Four uprights hold the roof of a field robot above its main frame. Each stands between two aluminium tubes, both 40 mm wide front to back: the lower one's top face is the datum, and the upper one's underside lies 174 mm above it. Body sheets lie against the front and back faces of the front pair, and against only the back face of the rear pair, each held by M5 screws on its centre line at 36 and 153 mm. The roof weighs about 33 kg; with jolts, allow 250 N downwards and 250 N sideways at the top of each upright. It lives outdoors in rain and dust, and the sheets come off for service. We need twenty a year.

The neighbours are aluminium tube, so a piece of 6061-T6 tube sawn square and welded at both ends is the simplest upright. I make it 40 mm square, flush with both tubes, so that the sheets lie flat across the joints once the weld beads on the front and back faces are ground flush.

Strength is no problem. Taken as a free-standing post, 250 N x 174 mm gives 43.5 N m, and the section's 5,100 mm³ brings that to 8.5 MPa. The 3 mm wall is too thin for threads that are used often: M5 would get fewer than four turns. So the front and back faces have 7 mm holes at 36 and 153 mm, countersunk for flush rivet nuts. All uprights are drilled on both faces, so one piece serves front and rear.

Welding shuts both ends, and the holes for the rivet nuts are drilled from a template only afterwards, so a 4.2 mm hole at mid-height lets the hot air out.

The part in build123d (millimetres):

```python
"""Upper post."""

from build123d import *

X, Y, Z = Vector(1, 0, 0), Vector(0, 1, 0), Vector(0, 0, 1)
SIDES = (-1, 1)
BEAM = 50
BEAM_Z = 519
BEAM_TOP = BEAM_Z + BEAM / 2
TUBE, TUBE_H, TUBE_WALL = 40, 50, 3  # cross tubes and rails; the posts are TUBE square
TUBE_R = 2  # corner radius of all tubes
TOP_RAIL_Z = 743
POST_TOP = TOP_RAIL_Z - TUBE_H / 2
NOSE_SCREW = (230, 697)
POST_SCREWS = (580, NOSE_SCREW[1])
RIVET_NUT = {5: (7, 9, 10.5), 8: (11, 13.4, 13)}  # hole, head, and length as set
VENT_HOLE = 4.2
UP = (Align.CENTER, Align.CENTER, Align.MIN)


def at(point, way=Z, across=None):
    """A place whose z points that way, and whose x across."""
    return Plane(Vector(point), x_dir=across or (Y if abs(Vector(way).X) > 0.9 else X), z_dir=way).location


def holes(points, way, d, depth, sunk=0):
    """Holes that start at the points and run that way; sunk: countersunk for that ISO 10642 screw."""
    with Locations(*[at(p, way) for p in points]):
        Cylinder(d / 2, depth, align=UP, mode=Mode.SUBTRACT)
        if sunk:
            Cone(1.12 * sunk, d / 2, 1.12 * sunk - d / 2, align=UP, mode=Mode.SUBTRACT)


def nut_holes(points, way, wall, m=5):
    """For flush rivet nuts, which give a thin wall a full thread."""
    holes(points, way, RIVET_NUT[m][0], wall, sunk=RIVET_NUT[m][1] / 2.24)


def tube(width, height, wall, plane):
    with BuildSketch(plane) as section:
        RectangleRounded(width, height, TUBE_R)
        Rectangle(width - 2 * wall, height - 2 * wall, mode=Mode.SUBTRACT)
    return section.sketch


UPPER_POST_L = POST_TOP - BEAM_TOP

with BuildPart() as post:
    extrude(tube(TUBE, TUBE, TUBE_WALL, Plane.XY), amount=UPPER_POST_L)
    for s in SIDES:
        nut_holes([(0, s * TUBE / 2, z - BEAM_TOP) for z in POST_SCREWS], Y * -s, TUBE_WALL)
    holes([(0, TUBE / 2, UPPER_POST_L / 2)], -Y, VENT_HOLE, TUBE_WALL)  # weld vent

result = post.part
```
